Insulating leaf between a bimetal strip and the heater wound round it, in an overload relay. One goes on each face of three strips, so 600,000 a year.

The strip is 12 mm wide and 1.4 mm thick. Heights count from its lower end. On the right face the heater makes two slanting passes. The lower edge of the first climbs from 9.7 mm at the front edge to 15.7 mm at the back; the upper edge of the second climbs from 32.2 to 38.2 mm. On the left face the passes go on climbing, from back to front: 15.7 to 21.7 mm below, 38.2 to 44.2 mm above, where the last pass turns up to a joint. From 46.4 mm up, the left face must stay bare for it.

The heater may reach 265 °C. The voltage across the leaf is under 10 V, even in a short circuit, but heat has to cross it quickly.

With under 10 V across it, the leaf needs no thickness for insulation; heat flow asks for a thin one. Mica sheet of 0.3 mm stands 265 °C and can still be handled.

The outline is a parallelogram as wide as the strip, 12 mm, and rising 6 mm across it, like the heater's passes. It is 23.9 mm high: 22.5 mm for the two passes and 0.7 mm beyond them at each end. On the left face its highest corner ends at 44.9 mm, 1.5 mm short of the joint.

The passes on the two faces match when the strip is turned half round, so one outline serves both. Separate leaves also avoid folding mica round the strip's edges, where it would crack. A plain outline without holes suits a steel-rule die.

The part in OpenSCAD (millimetres):

```openscad
// Mica, drawn as it lies on the strip's right face: x to the right, y to the back, z up.
// The origin is in the middle of the strip's width and thickness, 9.7 mm above its lower end.
// For the left face the leaf is turned half round z and raised 6 mm.

$fn = 96;

STACK_Y = [6, 18];
BIMETAL_T = 1.4;
MICA_T = 0.3;
MICA_MARGIN = 0.7;
HEATER_W = 10.5;
COIL_RISE = 6;
HALF_TURNS = 3;
COIL_AXIS_Y = (STACK_Y[0] + STACK_Y[1]) / 2;
COIL_R = BIMETAL_T / 2 + MICA_T;

// Extrudes a (y, z) outline along x.
module across(xs) {
    translate([xs[0], 0, 0])
        rotate([90, 0, 90])
            linear_extrude(height = xs[1] - xs[0])
                children();
}

// A band that rises across the bimetal, as (y, z) from the coil's axis.
module slant(low, high) {
    half = STACK_Y[1] - COIL_AXIS_Y;
    polygon([
        [-half, low],
        [half, low + COIL_RISE],
        [half, high + COIL_RISE],
        [-half, high]
    ]);
}

module mica_outline() {
    slant(-MICA_MARGIN, (HALF_TURNS - 1) * COIL_RISE + HEATER_W + MICA_MARGIN);
}

module mica() {
    across([COIL_R - MICA_T, COIL_R]) mica_outline();
}

mica();
```
